Beside a robot, on the deck of its steel stand, sits a round rest for workpieces. This post carries it.

Datum: the deck's top face, and the face of the upright skirt behind the post. The deck ends 67 mm out from the skirt. The rest's 15 mm steel plate, 150 mm wide, has its underside 168 mm above the deck and reaches from 17 to 155 mm out.

The rest's own 15 kg hang 112 mm out from the skirt. An operator may press with 500 N on its rim, 207 mm out. The plate must not sag visibly. The top plate's lip stands 2 mm proud of the skirt, and the skirt must come off sideways, so keep at least 10 mm away from it. Painted, indoors; 200 a year.

The load hangs well outside the deck, so the post mainly bends. A flat bar of 120 × 6 mm would see about 137 MPa and lean 3 mm at the top. I use a channel instead, 120 mm wide, 45 mm deep and 6 mm thick, with its open side toward the load.

With its flange tips 1 mm inside the deck's edge, its neutral axis is 33 mm from the skirt. The moment is 500 × 0.174 + 150 × 0.079 = 99 Nm. Over a section modulus of about 6,190 mm³ that is 16 MPa.

The back then stands 21 mm off the skirt, which can slide past. The 120 mm width also gives long weld seams under the 150 mm plate. The piece is S235 channel sawn square at 168 mm, with no holes, and tumbled to take off the burrs before welding.

The model, in OpenSCAD:

```openscad
// Rest post. A channel with its back at y = 0.

$fn = 96;

DECK_H = 252;
REST_PLATE_Z = 420;
CHANNEL_W = 120;
CHANNEL_D = 45;
CHANNEL_WALL = 6;
POST_H = REST_PLATE_Z - DECK_H;
eps = 0.01;

module post() {
    difference() {
        translate([-CHANNEL_W / 2, 0, 0])
            cube([CHANNEL_W, CHANNEL_D, POST_H]);
        translate([CHANNEL_WALL - CHANNEL_W / 2, CHANNEL_WALL, -eps])
            cube([CHANNEL_W - 2 * CHANNEL_WALL, CHANNEL_D - CHANNEL_WALL + eps, POST_H + 2 * eps]);
    }
}

post();
```
